Front half of a gripper's head, with a toggle inside; 600 a year, in oil and dust. Datum: shaft axis and split face, X toward the sensor, Y up, Z forward.

On the shaft: a needle cup, 19.05 mm outside, Z 3.3 to 11.2, and a 20 mm seal, Z 12 to 15. A hardened roller frame, 20.54 × 57.04 mm, centred at X 22.4, Y −1, fills Z 6.5 to 13.4, with a 0.3 mm liner beyond. Links and rod end need 6.5 mm of depth.

The cylinder's 60 mm face is at Y −51, X 22.5, with a 25.96 × 9 mm spigot and M5 threads at X 10 and 35, Z 21. A 10 mm release lever turns at X 0, Y 26.5. A sensor carrier enters the side at X 48, Y −44.5 to 11. An arm's M5 screws arrive from behind at X −20, Y 0 and 20.

The rear half is held by three M4 screws from behind, at X −11.5, Y 30.5; X 40, Y 24.5; and X 3, Y −31.5. Two 4 mm dowels, 6 mm deep in each half, place it at X −12, Y −13 and X 30, Y 32.5. A guard on the top, at Y 37, needs an M4 thread at X 6.7, Z 10.6; the sensor block, on the side at X 48, needs one at Y −25.5, Z 4.5, where the carrier is notched to clear a wall from Y −29.5 to −22.25.

Locked, the frame is pushed with 2.4 kN toward +X at Y 17, the bearing with 3.5 kN toward −X.

Most seats open toward the split face, and 600 a year does not pay for a casting tool. I mill the half from 6061-T6 plate, from five sides.

The frame's pocket and the bearing's bore are cut from the split face in one set-up, because their distance decides whether the toggle locks. The pocket grips the frame on all four sides. Beyond it, at the locked roller, stand 15 mm of aluminium; the free space for the sensor opens the same wall, but only below Y 13.5.

Bearing and seal are pressed in from opposite sides against one 0.8 mm rib, so each has a definite stop. The floor behind the liner is down to 1.3 mm, the price of a half only 15 mm thick.

At the foot the half widens into a 13 mm flange that follows the 60 mm face and takes the two M5 screws. A recess round the release lever ends its swing. The arm's screws find M5 threads, with a recess 2 mm deep for their shoulders.

CAD program (CadQuery, mm):

```python
"""Front housing."""

from math import acos, atan2, cos, degrees, hypot, radians, sin, sqrt, tan
import cadquery as cq

PRESS = 0.03  # interference of the needle cup and the seal
LEAD = 0.4  # lead-in chamfers and broken edges
PITCH = {3: 0.5, 4: 0.7, 5: 0.8}
CLEARANCE = {3: 3.4, 4: 4.5, 5: 5.5}
DRILL_POINT = 140
CYLINDER_H = 76
COLLAR_D = 60
BORE_TOP = 70
STROKE = 34.75
ROOF_GAP = 0.75
SPIGOT_D, SPIGOT_H = 26, 9  # centres the head on the barrel
ROD_L = 52
FLANGE_SCREWS = [(x, 21) for x in (-12.5, 12.5)]
PISTON_TOP = BORE_TOP - ROOF_GAP
OFFSET, SHAFT_Z = 22.5, 127
HALF, NECK_W, FLANGE_T = 15, 51, 13
HEAD_LEFT, HEAD_TOP, STEP_Y, CORNER_CUT = -28, 37, -27.5, 12
CORNER_R, STEP_R, RIM_RUNOUT = 6, 7, 3.5
HEAD_RIGHT, NECK_LEFT, FOOT_Y = OFFSET + NECK_W / 2, OFFSET - NECK_W / 2, CYLINDER_H - SHAFT_Z
GRID = 20
PATTERN = [(-GRID, GRID), (-GRID, 0), (-GRID, -GRID), (0, -GRID)]
PATTERN_D, PATTERN_DEPTH = 6, 4  # H7 for ISO 7379 shoulder screws, M5 beyond
ARM_SCREWS = PATTERN[:2]
SHOULDER_ROOM_D, SHOULDER_ROOM = 6.2, 2  # the fixed arm's shoulders pass right through the rear half, into the front one
CASE_SCREWS = [(-11.5, 30.5), (40, 24.5), (3, -31.5)]
CASE_TAP, CASE_DRILL = 10.8, 12.2
DOWELS = [(-12, -13), (30, 32.5)]
DOWEL_D = 4
DOWEL_REAM, DOWEL_DRILL = 6.5, 7.5
DOWEL_HOLE = 3.98  # tight in the front half
STOP_Y = 26.5
STOP_SINK = 13
STOP_D = 10
STOP_MOUTH = 7.4
STOP_LEAD = 0.5
CAM_TOP = 5.7
LEVER_PLAY = 0.1
LEVER_SWING = 72
HEEL_ANGLE = 215
HEEL_ROOM_L, HEEL_ROOM_R = 6.8, 1.9
HEEL_DEPTH = CAM_TOP + LEVER_PLAY
CRANK = 18
LINK = 16
CRANK_T = 5
NOSE_R = 7.2
LINK_T = 2.8
LINK_GAP = 0.1
ROLLER_D, ROLLER_W, ROLLER_GAP = 16, 7.8, 0.1  # RSTO 5, running straight on the pin
ROLLER_PLAY = 0.2  # in the loose track; its flanks bow in when it is pressed, and take up about half of this
END_L = 23
TARGET_DROP = 13
TRACK_W = 20.5
TRACK_L = 57
TRACK_SEAT_R = 6
LANE_L = 52.5
LINER_T = 0.3
INCH = 25.4
BEARING_D = 3 / 4 * INCH
SEAL_D = 20
SEAL_W, RIB_T, RIB_BORE = 3, 0.8, 16  # bearing and seal are pressed home on the two sides of one rib
WASHER_T = 0.5
END_PLAY = 0.08
BOSS_R, CHAMBER_DEPTH, POCKET_R = 12, 6.5, 3.2
CHAMBER_FOOT, CHAMBER_TOP, CHAMBER_LEFT, CHAMBER_RIGHT, CHAMBER_JOG = -43, 28.5, -1, 38.5, (34.5, 4)
HORN_ROOM_TOP, HORN_ROOM_X = 34, (11, 22)
BOSS_Z = CRANK_T / 2 + WASHER_T + END_PLAY
SEAL_Z = HALF - SEAL_W
BEARING_TOP = SEAL_Z - RIB_T
LINK_Z = CRANK_T / 2 + LINK_GAP
ROLLER_Z = LINK_Z + LINK_T + ROLLER_GAP
LANE_DEPTH = ROLLER_Z + ROLLER_W + ROLLER_GAP
SEAT_DEPTH = LANE_DEPTH + LINER_T
PIN_Y = PISTON_TOP + ROD_L + END_L - SHAFT_Z
TRACK_X = OFFSET - ROLLER_PLAY / 2  # under the grip the rollers lie on the outer flank with the rod straight
TRACK_Y = PIN_Y + (ROLLER_D - LANE_L) / 2  # the lane's end stops the rollers; its seat is cut in one set-up with the shaft's


def crank_angle(pin_y):
    """Angle of the crank from +X with the roller pin at that height."""
    reach = hypot(OFFSET, pin_y)
    return degrees(atan2(pin_y, OFFSET) + acos((CRANK**2 + reach**2 - LINK**2) / (2 * CRANK * reach)))


def polar(radius, angle, center=(0, 0)):
    return center[0] + radius * cos(radians(angle)), center[1] + radius * sin(radians(angle))


CRANK_SHUT, CRANK_OPEN = crank_angle(PIN_Y), crank_angle(PIN_Y - STROKE)
GUARD_SCREW_X = 6.7
GUARD_SCREW_Z = 10.6
GUARD_TAP, GUARD_DRILL = 6.2, 7.4
SENSOR_SCREW = (-25.5, 4.5)
SHUT_SIGNAL, OPEN_SIGNAL = 0.25, 3  # stroke left when each head switches: "closed" comes only past centre
PROBE_Y = (PIN_Y - TARGET_DROP - SHUT_SIGNAL, PIN_Y - STROKE - END_L + OPEN_SIGNAL)
BAY_REACH, BAY_DEPTH, BAY_WALL = 9.5, 13, 3  # free zone: no metal within 6 ahead of a sensing face, or 3.5 to 8.5 beside it
SCREW_BOSS = (-29.5, -22.25)  # the front half's wall stays here, for the block's screw
CARRIER_W, CARRIER_Y, CARRIER_PLAY, TRIM = 20.4, (-43.5, 10), 0.2, 1
WINDOW_FOOT, WINDOW_TOP, WINDOW_DEPTH = CARRIER_Y[0] - TRIM, CARRIER_Y[1] + TRIM, CARRIER_W / 2 + CARRIER_PLAY


def rounded(body, corners):
    """Rounds the upright edges of a prism at (x, y, radius) corners."""
    for x, y, radius in corners:
        body = body.edges("|Z").edges(cq.selectors.NearestToPointSelector((x, y, 0))).fillet(radius)
    return body


def prism(points, depth):
    """A closed outline raised from XY; a corner with a third number is rounded to that radius."""
    body = cq.Workplane("XY").polyline([p[:2] for p in points]).close().extrude(depth)
    return rounded(body, [p for p in points if len(p) == 3])


def turned(points):
    """A solid of revolution about Z from (radius, height) corners."""
    return cq.Workplane("XZ").polyline(points).close().revolve(360, (0, 0), (0, 1))


def hole(*steps, mouth=0.0, point=True):
    """The room of a stepped hole down -Z: (diameter, depth) from the widest on, a chamfer at its mouth, a drill point at its end."""
    corners, top = [(0, 0)], 0
    for diameter, depth in steps:
        corners += [(diameter / 2 + mouth, 0), (diameter / 2, -mouth)] if mouth and not top else [(diameter / 2, -top)]
        corners.append((diameter / 2, -depth))
        top = depth
    return turned([*corners, (0, -top - point * diameter / 2 / tan(radians(DRILL_POINT / 2)))])


def tapped(size, thread, drill):
    return hole((size, thread), (size - PITCH[size], drill))


def countersunk(bore, depth, head):
    return hole((bore, depth), mouth=(head - bore) / 2, point=False)


def drilled(body, tool, origins, outward):
    """Cuts a hole at each origin, with its mouth facing outward."""
    for origin in origins:
        place = cq.Plane(origin=origin, normal=outward).location
        body = body.cut(cq.Workplane(obj=tool.val().moved(place)))
    return body


def patch(x0, x1, y0, y1, depth, radius=POCKET_R):
    """A block with round corners."""
    return prism([(x0, y0, radius), (x1, y0, radius), (x1, y1, radius), (x0, y1, radius)], depth)


def lever(hub, nose, angle, depth):
    """Two circles and their common tangents."""
    lean = degrees(acos((hub - nose) / CRANK))
    eye = polar(CRANK, angle)
    return (
        cq.Workplane("XY")
        .moveTo(*polar(hub, angle + lean))
        .threePointArc(polar(hub, angle + 180), polar(hub, angle - lean))
        .lineTo(*polar(nose, angle - lean, eye))
        .threePointArc(polar(nose, angle, eye), polar(nose, angle + lean, eye))
        .close()
        .extrude(depth)
    )


def head():
    return prism([(NECK_LEFT, FOOT_Y), (HEAD_RIGHT, FOOT_Y), (HEAD_RIGHT, HEAD_TOP - CORNER_CUT, CORNER_R), (HEAD_RIGHT - CORNER_CUT, HEAD_TOP, CORNER_R),
                  (HEAD_LEFT + CORNER_CUT, HEAD_TOP, CORNER_R), (HEAD_LEFT, HEAD_TOP - CORNER_CUT, CORNER_R), (HEAD_LEFT, STEP_Y, CORNER_R),
                  (NECK_LEFT, STEP_Y, STEP_R)], HALF)


def chamber():
    """Room for rod end and links; it wraps round the bearing boss."""
    jog_x, jog_y = CHAMBER_JOG
    boss_y = sqrt(BOSS_R**2 - CHAMBER_LEFT**2)
    points = [(BOSS_R, 0), (BOSS_R, CHAMBER_FOOT, POCKET_R), (CHAMBER_RIGHT, CHAMBER_FOOT, POCKET_R), (CHAMBER_RIGHT, jog_y, POCKET_R), (jog_x, jog_y),
              (jog_x, CHAMBER_TOP, POCKET_R), (HORN_ROOM_X[1], CHAMBER_TOP), (HORN_ROOM_X[0], HORN_ROOM_TOP, POCKET_R),
              (CHAMBER_LEFT, HORN_ROOM_TOP, POCKET_R), (CHAMBER_LEFT, boss_y, POCKET_R)]
    body = (
        cq.Workplane("XY")
        .polyline([p[:2] for p in points])
        .threePointArc(polar(BOSS_R, 45), (BOSS_R, 0))
        .close()
        .extrude(CHAMBER_DEPTH)
    )
    return rounded(body, [p for p in points if len(p) == 3])


def track_seat():
    return patch(TRACK_X - TRACK_W / 2, TRACK_X + TRACK_W / 2, TRACK_Y - TRACK_L / 2, TRACK_Y + TRACK_L / 2, SEAT_DEPTH, TRACK_SEAT_R)


def bays():
    """The free zones of the "closed" and the "open" sensing head."""
    (shut, opened), wall = PROBE_Y, HEAD_RIGHT - BAY_WALL
    return [patch(OFFSET, wall, shut - BAY_REACH, shut + BAY_REACH, BAY_DEPTH),
            patch(TRACK_X + TRACK_W / 2, wall, opened - BAY_REACH, SCREW_BOSS[0], BAY_DEPTH)]


def windows():
    """The way in for the sensor carrier, which lies on a ledge of the rear half."""
    beyond = HEAD_RIGHT + POCKET_R + 1
    return [patch(CHAMBER_RIGHT - POCKET_R, beyond, low, high, WINDOW_DEPTH)
            for low, high in ((WINDOW_FOOT, SCREW_BOSS[0]), (SCREW_BOSS[1], WINDOW_TOP))]


def heel_room():
    """Its walls end the unlock lever's swing."""
    hub, reach = STOP_D / 2, HEEL_ROOM_L + HEEL_ROOM_R
    first, last = HEEL_ANGLE - LEVER_SWING, HEEL_ANGLE
    middle = (first + last) / 2
    lean = degrees(acos((hub - HEEL_ROOM_R) / HEEL_ROOM_L))
    first_eye, last_eye = polar(HEEL_ROOM_L, first), polar(HEEL_ROOM_L, last)
    return (
        cq.Workplane("XY", origin=(0, STOP_Y, 0))
        .moveTo(*polar(hub, last + lean))
        .threePointArc(polar(hub, middle + 180), polar(hub, first - lean))
        .lineTo(*polar(HEEL_ROOM_R, first - lean, first_eye))
        .threePointArc(polar(HEEL_ROOM_R, first - lean / 2, first_eye), polar(reach, first))
        .threePointArc(polar(reach, middle), polar(reach, last))
        .threePointArc(polar(HEEL_ROOM_R, last + lean / 2, last_eye), polar(HEEL_ROOM_R, last + lean, last_eye))
        .close()
        .extrude(HEEL_DEPTH)
    )


UP, DOWN = (0, 0, 1), (0, 0, -1)

half = head().faces(">Z").edges("not <Y").chamfer(LEAD)

foot = cq.Plane(origin=(OFFSET, FOOT_Y, 0), xDir=(1, 0, 0), normal=(0, 1, 0))
flank = sqrt((COLLAR_D / 2) ** 2 - (NECK_W / 2) ** 2)
flange = (
    cq.Workplane(foot)
    .moveTo(-NECK_W / 2, 0)
    .lineTo(-NECK_W / 2, -flank)
    .threePointArc((0, -COLLAR_D / 2), (NECK_W / 2, -flank))
    .lineTo(NECK_W / 2, 0)
    .close()
    .extrude(FLANGE_T)
)
# the edge chamfer runs out above the flange
runout = cq.Workplane(foot).center(0, -HALF / 2).rect(NECK_W, HALF).extrude(FLANGE_T + RIM_RUNOUT)
half = half.union(flange).union(runout)

crank_room = [lever(BOSS_R + 0.5, NOSE_R + 1, angle, BOSS_Z) for angle in (CRANK_SHUT, CRANK_OPEN)]
for room in (*crank_room, chamber(), track_seat(), *bays(), *windows()):
    half = half.cut(room)

half = drilled(half, hole((BEARING_D - PRESS, BEARING_TOP - BOSS_Z), (RIB_BORE, HALF), mouth=LEAD, point=False), [(0, 0, BOSS_Z)], DOWN)
half = drilled(half, hole((SEAL_D - PRESS, SEAL_W), mouth=LEAD, point=False), [(0, 0, HALF)], UP)
half = drilled(half, hole((PATTERN_D, PATTERN_DEPTH), (PATTERN_D - 0.2, PATTERN_DEPTH + 0.5), (5, HALF), mouth=LEAD, point=False),
               [(x, y, HALF) for x, y in PATTERN], UP)
half = drilled(half, hole((DOWEL_HOLE, DOWEL_REAM), (DOWEL_D - 0.2, DOWEL_DRILL), mouth=LEAD), [(x, y, 0) for x, y in DOWELS], DOWN)
half = drilled(half, hole((SPIGOT_D, SPIGOT_H + 0.5), mouth=LEAD + 0.2, point=False), [(OFFSET, FOOT_Y, 0)], (0, -1, 0))
half = drilled(half, hole((CLEARANCE[5], FLANGE_T), point=False), [(OFFSET + x, FOOT_Y, z) for x, z in FLANGE_SCREWS], (0, -1, 0))
half = drilled(half, tapped(4, GUARD_TAP, GUARD_DRILL), [(GUARD_SCREW_X, HEAD_TOP, GUARD_SCREW_Z)], (0, 1, 0))

half = half.cut(heel_room())
half = drilled(half, countersunk(STOP_D, HALF, STOP_SINK), [(0, STOP_Y, HALF)], UP)
# lead-in for the lever's O-ring
stop_lead = turned([(0, 0), (STOP_D / 2 + STOP_LEAD, 0), (STOP_D / 2 + STOP_LEAD, STOP_MOUTH - STOP_LEAD), (STOP_D / 2, STOP_MOUTH), (0, STOP_MOUTH)])
half = half.cut(stop_lead.translate((0, STOP_Y, 0)))
half = drilled(half, tapped(4, CASE_TAP, CASE_DRILL), [(x, y, 0) for x, y in CASE_SCREWS[:2]], DOWN)
half = drilled(half, countersunk(4, HALF, 4 + 2 * LEAD), [(*CASE_SCREWS[2], HALF)], UP)
half = drilled(half, hole((SHOULDER_ROOM_D, SHOULDER_ROOM), point=False), [(x, y, 0) for x, y in ARM_SCREWS], DOWN)
half = drilled(half, hole((4, HEAD_RIGHT - CHAMBER_RIGHT), point=False), [(HEAD_RIGHT, *SENSOR_SCREW)], (1, 0, 0))

result = half
```
